- An end piece that gives a tubular arm post a thread for its pivot bolt, one at the top and one at the bottom.
- The post is 60 x 60 mm outside with a 4 mm wall, so 52 mm clear inside with 4 mm corner radii. The block is welded in, flush with the post's end.
- An M20 x 50 bolt on the post's axis clamps a washer and pivot sleeve, together 28.6 mm long, against the block.
- The pivot pushes sideways with up to 0.7 kN. The two threads must share one axis.
- 80 a year.

A 4 mm tube wall cannot hold an M20 thread on its axis, so a thick plate closes the post's end. It is 49.3 mm square with 4 mm corners, 1.35 mm smaller a side than a tube of exactly nominal size. A 51.7 mm block would drop into that tube and sit nearly central for welding. A real welded tube has a seam inside, and EN 10219 lets it be 0.6 mm smaller outside and 0.4 mm thicker in the wall, which leaves only 50.6 mm clear. Its sides may also bow in by 0.5 mm each, which leaves 49.6 mm. The 51.7 mm block would then be 2.1 mm too wide, while this one still has 0.15 mm a side. In the widest tube the gap grows to 2.55 mm a side. The block is therefore centred with slips of sheet and tacked, and the slips are pulled out before the gap is welded up. The post's designer is asked to have the seam ground flush over the last 25 mm at each end.

The bolt has 50 - 28.6 = 21.4 mm left for the thread. A 20 mm plate uses it all and gives one bolt diameter of engagement, ample for 0.7 kN and for firm clamping of the sleeve.

The blank is laser cut from S235, which welds to the tube without preparation. Welding can shift a finished thread, so the hole is drilled 17.5 mm and tapped only after both blocks are in the post, in line from end to end.

The model, in build123d:

```python
"""Arm block."""

from collections import namedtuple
from build123d import *

Drilled = namedtuple("Drilled", "at along d depth tap tap_depth pitch ream", defaults=(0, 0, 0, 0))
Z = Vector(0, 0, 1)
FIT_UP = 1.35  # gap between block and nominal tube, on each side; the narrowest tube leaves 0.15
PIVOT_POST_WALL = 4
PIVOT_POST_CORNER = 8
BLOCK_T = 20
BLOCK_HOLES = [Drilled(Z * BLOCK_T, -Z, 17.5, BLOCK_T + 7, 20, BLOCK_T + 5)]
ARM_POST = 60


def facing(at, way, across=None):
    """A place whose z axis points along way."""
    return Location(Plane(origin=at, z_dir=way, x_dir=across))


def section(points):
    """The half section of a round piece, from (diameter, height) pairs."""
    with BuildSketch(Plane.XZ) as sketch:
        Polygon(*[(d / 2, z) for d, z in points], align=None)
    return sketch.sketch


def round_piece(points):
    with BuildPart() as part:
        revolve(section(points), Axis.Z)
    return part.part


def drills(holes):
    """What drill, tap and reamer take away; a hole ends in the drill's point."""
    tools = []
    for h in holes:
        wide, deep = (h.tap, h.tap_depth) if h.tap else (h.ream or h.d, h.depth)
        core = [(h.d, deep), (h.d, h.depth)] if h.tap else [(h.d, h.depth)] if h.ream else []
        tools.append(facing(h.at, h.along) * round_piece([(0, 0), (wide, 0), (wide, deep), *core, (0, h.depth + 0.3 * h.d)]))
    return tools


width = ARM_POST
height = ARM_POST

with BuildPart() as part:
    with BuildSketch():
        RectangleRounded(width - 2 * (PIVOT_POST_WALL + FIT_UP), height - 2 * (PIVOT_POST_WALL + FIT_UP), PIVOT_POST_CORNER - PIVOT_POST_WALL)
    extrude(amount=BLOCK_T)
    add(drills(BLOCK_HOLES), mode=Mode.SUBTRACT)

result = part.part
```
